In a conveyor's 90° curve, the belt's outer edge needs a surface to run on and something to hold it down. Heights count from the top of the frame's flange, widths inward from the frame's outer face, lengths from the arc.
- Aluminium flange: outer radius 1,459.5 mm, straight beyond the arc, 16 wide, 4 thick. 6 mm is free under its inner 4 mm.
- M4 threads in it: 10.5 in, 178 and 190 before the arc. Their countersunk screws are nylon, as the belt runs over them.
- Belt: 12 thick, edge 7.5 in, underside at 4, up to 29 m/min. It carries 430 N/m, shared with other strips.
- Frame plates stand 20 in, up to height 2.
- Centred trays pass from 31 in; cartons may stray outward.
- Neighbouring strips start 202 before and 210 after the arc.
- Dry, dusty, 5 to 35 °C, no oil.
- Replaceable with the frame assembled.
- Our router table takes 2.4 x 1.2 m.
- 200 a year.

The belt slides here without oil, so the guide is UHMW polyethylene, routed in one piece from 30 mm sheet. With 200 mm of straight at each end it spans √2 × (1,459.5 + 200) = 2,347 mm, which fits the table.

A 5 mm wall leaves the belt 2.5 mm of side play. The lip reaches 10 mm over the belt's edge, 1 mm above it. At both ends it tapers away over 60 mm, which at the infeed steers a stray carton inward and leaves the keeper screws within reach of a key.

Screws along the whole length would make the guide buckle as it warms. It hooks 3.5 mm under the flange instead, with 0.3 mm of play, and the frame plates stop it unhooking. Two countersunk M4 holes fix only the infeed end. From 20 to 35 °C the 2.68 m beyond them grows 2.68 × 0.2 × 15 = 8 mm. The frame grows about 1 mm, and the 10 mm gap takes the rest. A worn guide is unscrewed and drawn out along the flange, which is still to be tested.

The part in FreeCAD (millimetres):

```python
"""Outer curve guide. The origin lies on the arc's axis; the flange's top, from which the brief counts heights, is at z = 40."""

import FreeCAD as App
import Part
from FreeCAD import Vector

FRAME_W = 470
BELT_W = 455
BELT_INNER_R = 997
HALF = FRAME_W / 2
MID_R = BELT_INNER_R + BELT_W / 2
OUTER = 1
CLEAR = {4: 4.5, 5: 5.5, 6: 6.6, 8: 9}
PROFILE_H = 80
PROFILE_W = 20
FLANGE_W, FLANGE_T = 16, 4
KEEPER_IN = 10.5  # tapped M4 holes in the flange, from the outer face
GUIDE_KEEPERS_AT = (190, 178)
GUIDE_TOP, BED_Z, RIM_Z, LIP_Z = 62, 44, 46, 57
GUIDE_WALL, LIP_W = 5, 17.5
GUIDE_W = PROFILE_W - 0.5  # the frame plates keep it on its flange, along which a worn one is drawn out
HOOK_TIP, HOOK_Z, HOOK_PLAY = 12.5, 32, 0.3
GUIDE_LEG = 200
LEAD_IN, LEAD_IN_R = 60, 30  # the lip runs out beside the keeper screws, 10 short of the guide's end
KEEPER_SUNK = 0.2
SINK = {d: 2.24 * d + 2 * KEEPER_SUNK for d in (4, 8)}  # countersinks for ISO 10642


def outline(points):
    """A face in the XZ plane."""
    corners = [Vector(x, 0, z) for x, z in points]
    return Part.Face(Part.makePolygon(corners + corners[:1]))


def guide_section(lip):
    """A strip on the upper flange; with a lip it reaches over the belt's edge."""
    seat, groove, foot = PROFILE_H / 2, PROFILE_H / 2 - FLANGE_T - HOOK_PLAY, FLANGE_W + HOOK_PLAY
    hook = [(0, seat), (foot, seat), (foot, groove), (HOOK_TIP, groove), (HOOK_TIP, HOOK_Z), (GUIDE_W, HOOK_Z), (GUIDE_W, BED_Z), (GUIDE_WALL, BED_Z)]
    wall = [(GUIDE_WALL, LIP_Z), (LIP_W, LIP_Z), (LIP_W, GUIDE_TOP), (0, GUIDE_TOP)] if lip else [(GUIDE_WALL, RIM_Z), (0, RIM_Z)]
    return outline(hook + wall)


def on_arc(radius, angle=0):
    """A place on a quarter circle whose middle lies on -y, so many degrees from its infeed end; y points to the centre."""
    turn = App.Rotation(Vector(0, 0, 1), 45 - angle)
    return App.Placement(turn.multVec(Vector(0, -radius, 0)), turn)


def round_the_curve(section, radius, side, leg, lead):
    """The section, whose x runs inward from that side, led through the quarter circle, with a straight leg at each end."""
    across = section.rotated(Vector(0, 0, 0), Vector(0, 0, 1), side * 90)
    start, end = on_arc(radius), on_arc(radius, 90)
    curve = across.transformed(start.toMatrix()).revolve(Vector(0, 0, 0), Vector(0, 0, -1), 90)
    # each leg gets its lead-in while it still lies along x
    infeed = across.extrude(Vector(leg, 0, 0)).cut(lead_in(lead, side, 1))
    outfeed = across.translated(Vector(-leg, 0, 0)).extrude(Vector(leg, 0, 0)).cut(lead_in(lead, side, -1))
    return curve.fuse([infeed.transformed(start.toMatrix()), outfeed.transformed(end.toMatrix())]).removeSplitter()


def lead_in(lead, side, way):
    """What the lip loses at the end of a leg that runs that way along x."""
    plan = [Vector(way * x, side * y, LIP_Z - 1) for x, y in lead]
    height = GUIDE_TOP - LIP_Z + 2
    room = Part.Face(Part.makePolygon(plan + plan[:1])).extrude(Vector(0, 0, height))
    bend = plan[0] + Vector(0, 0, height / 2)
    return room.makeFillet(LEAD_IN_R, [e for e in room.Edges if e.CenterOfMass.distanceToPoint(bend) < 0.001])


def keeper_hole(through_lip):
    """Room for the sunk M4 screw that keeps a strip from creeping, about z."""
    head, under = SINK[4] / 2, PROFILE_H / 2
    top = GUIDE_TOP if through_lip else BED_Z
    profile = outline([(0, under), (CLEAR[4] / 2, under), (CLEAR[4] / 2, BED_Z - head + CLEAR[4] / 2), (head, BED_Z), (head, top + 1), (0, top + 1)])
    return profile.revolve(Vector(0, 0, 0), Vector(0, 0, 1), 360)


def guide_keepers(side, upper):
    """Places of the keeper screws: two on the infeed leg for an upper guide, such as this one, otherwise one on the outfeed leg."""
    radius = MID_R + side * (HALF - KEEPER_IN)
    if upper:
        return [on_arc(radius) * App.Placement(Vector(at, 0, 0), App.Rotation()) for at in GUIDE_KEEPERS_AT]
    return [on_arc(radius, 90) * App.Placement(Vector(-GUIDE_KEEPERS_AT[0], 0, 0), App.Rotation())]


side = OUTER

radius, tip = MID_R + side * HALF, GUIDE_KEEPERS_AT[0]
lead = [(tip, GUIDE_WALL), (GUIDE_LEG + 1, GUIDE_WALL), (GUIDE_LEG + 1, LIP_W), (tip - LEAD_IN, LIP_W)]
guide = round_the_curve(guide_section(True), radius, side, GUIDE_LEG, lead)

keeper = keeper_hole(False)
guide = guide.cut([keeper.transformed(place.toMatrix()) for place in guide_keepers(side, True)])

result = guide.removeSplitter()
Part.show(result)
```
